Two of these drive the legs of a walking toy, one at each end of a shaft and half a turn apart. That makes 120,000 a year.

Distances are along the shaft, from the toy's middle plane.
- The steel shaft is 2.4 mm square up to 14 mm, then round, 2.2 mm and knurled, up to 16.7 mm.
- The gearbox has an 8.1 mm bush from 11.0 to 14.2 mm. The parts on the shaft inside it end at 10.9 mm and push outward with 15.6 N.
- A leg lever lies at 17.4 to 19.8 mm, with a slot 4.2 mm wide, chamfered by 0.6 mm on the side that faces the crank. It needs a pin at 8.6 mm radius, square to a flat of the shaft, and is pushed over it unseen.
- The body's wall begins at 22.2 mm.
- A forced leg loads the pin with 52 N; the drive gives up to 112 mN m.

One piece does three jobs here: journal, web and pin. Acetal runs greased in the gearbox's bush and in the lever's slot, so neither needs a metal sleeve.

The journal is 8 mm across and reaches in to 10.9 mm, where it also takes the thrust of the parts on the shaft. Inside it a 2.45 mm square hole sets the crank's angle. Beyond the square a 2.12 mm bore grips the knurled end by 0.08 mm. The step between them stops the crank at the right depth. Turned end for end, the same piece stands half a turn away, so both sides share a mould.

The web is 2.5 mm thick and keeps 0.2 mm from the bush and 0.5 mm from the lever. The pin is 4 mm across. The lever bears on it beyond the slot's chamfer, from 18.0 to 19.8 mm. At 52 N, 2.0 mm from its root, it sees 104 / 6.3 = 17 MPa. It stands 0.8 mm past the lever, and that length is chamfered to find the slot.

The model, in CadQuery:

```python
"""Crank."""

import math
import cadquery as cq

LEAD = 0.4  # chamfers that lead a pin into its hole
HIP = (3, 102)
STRIDE, ANKLE_HEIGHT = 21, 20
SWING = math.degrees(math.atan2(STRIDE, HIP[1] - ANKLE_HEIGHT))

CRANK_AT = (-30, 15)
CASE_INSIDE = 11
SQUARE_END = 14
SQUARE_HOLE = 2.45
SHAFT_END = 2.2
JOURNAL = 8
CRANK_END = CASE_INSIDE - 0.1
CRANK_WEB, CRANK_PIN, CRANK_TIP = (14.4, 16.9), 4, 20.6
LEVER_Z = (17.4, 19.8)
CRANK_REACH = math.hypot(*CRANK_AT)
THROW = CRANK_REACH * math.tan(math.radians(SWING))


def web(r0, r1, length, z0, z1):
    """A plate round two circles, r0 at the origin and r1 at the length along x."""
    c = (r0 - r1) / length
    s = math.sqrt(1 - c * c)
    return (
        cq.Workplane("XY", origin=(0, 0, z0))
        .moveTo(r0 * c, r0 * s)
        .threePointArc((-r0, 0), (r0 * c, -r0 * s))
        .lineTo(length + r1 * c, -r1 * s)
        .threePointArc((length + r1, 0), (length + r1 * c, r1 * s))
        .close()
        .extrude(z1 - z0)
    )


def square_hole(mouth, end):
    """A hole for the crank shaft's square, and its lead-in."""
    plane = cq.Workplane("XY", origin=(0, 0, mouth))
    hole = plane.rect(SQUARE_HOLE, SQUARE_HOLE).extrude(end - mouth)
    lead_in = (
        plane.rect(SQUARE_HOLE + 0.5, SQUARE_HOLE + 0.5)
        .workplane(offset=LEAD)
        .rect(SQUARE_HOLE, SQUARE_HOLE)
        .loft(ruled=True)
    )
    return hole, lead_in


journal = cq.Workplane("XY", origin=(0, 0, CRANK_END)).circle(JOURNAL / 2).extrude(CRANK_WEB[0] - CRANK_END)
pin = (
    cq.Workplane("XY", origin=(THROW, 0, CRANK_WEB[1]))
    .circle(CRANK_PIN / 2)
    .extrude(CRANK_TIP - CRANK_WEB[1])
    .faces(">Z")
    .edges()
    .chamfer(CRANK_TIP - LEVER_Z[1])
)
hole, lead_in = square_hole(CRANK_END, SQUARE_END)

crank = (
    web(JOURNAL / 2 + 1.2, CRANK_PIN / 2 + 1.5, THROW, *CRANK_WEB)
    .union(journal)
    .union(pin)
    .faces("<Z")
    .workplane(origin=(0, 0, 0))
    .hole(SHAFT_END - 0.08)
    .cut(hole)
    .cut(lead_in)
)

result = crank
```
